The owner of a guitar turns this piece to tighten a steel rod in the neck, which straightens the neck.

Datum: the face of the thrust block it bears on, on the rod's axis; mm.
- The rod's end is threaded M5 x 0.8 and stands 8 out of the block. It may come 3 further as the rod is tightened.
- The block's face is 8 wide, with a 5.2 bore.
- The piece turns in a pocket 10.5 wide, whose floor is 4.7 below the axis and whose far end is at 52.
- The string nut covers the pocket up to 16. Beyond that it is open from above.
- Tool: a 4 mm hex key to ISO 2936, whose short arm of about 25 must drop in behind the piece.
- Tension 2,300 N; torque 2.3 Nm.
- 6,000 a year.

Length comes first. The socket's mouth must lie beyond 16 mm to be reached, and no further than 52 - 25 = 27 mm, or the key cannot drop in. I make the nut 19 mm long.

It is 8 mm across, as wide as the block's face, and clears the pocket floor by 0.7 mm. The ring that bears on the block, 7.4 mm outside and 5.2 inside, carries 2,300 N at about 105 MPa.

The thread is 11 mm deep: 8 for the rod as fitted and 3 for take-up. The drill goes on to 13 mm to give the tap room.

Free-cutting steel suits turning, tapping and broaching from bar. A 4 mm hole runs right through, so the broach for the 5 mm deep hex socket has a guide and a way out for chips. The hole only touches the flats, which stay whole for the key. The piece is blacked against rust.

CAD program (FreeCAD, mm):

```python
"""Adjusting nut."""

import math

import FreeCAD as App
import Part
from FreeCAD import Vector

ROD_D = 5
ROD_TAP_DRILL = 4.2
ROD_NUT_D = 8
ROD_NUT_L = 19
ROD_NUT_THREAD_L = 11
ROD_NUT_DRILL_L = 13
KEY_AF, KEY_L = 4, 5  # for the short arm of a 4 mm ISO 2936 hex key, which drops into the pocket
BREAK = 0.3  # chamfer on turned ends

key_r = KEY_AF / math.cos(math.pi / 6) / 2
corners = [
    Vector(key_r * math.cos(i * math.pi / 3), key_r * math.sin(i * math.pi / 3), ROD_NUT_L)
    for i in range(6)
]
key_pocket = Part.Face(Part.makePolygon(corners + corners[:1])).extrude(Vector(0, 0, -KEY_L))

nut = Part.makeCylinder(ROD_NUT_D / 2, ROD_NUT_L)
nut = nut.makeChamfer(BREAK, [e for e in nut.Edges if isinstance(e.Curve, Part.Circle)])
nut = nut.cut(Part.makeCylinder(KEY_AF / 2, ROD_NUT_L))
nut = nut.cut(Part.makeCylinder(ROD_TAP_DRILL / 2, ROD_NUT_DRILL_L))
nut = nut.cut(Part.makeCylinder(ROD_D / 2, ROD_NUT_THREAD_L))

result = nut.cut(key_pocket).removeSplitter()
Part.show(result)
```
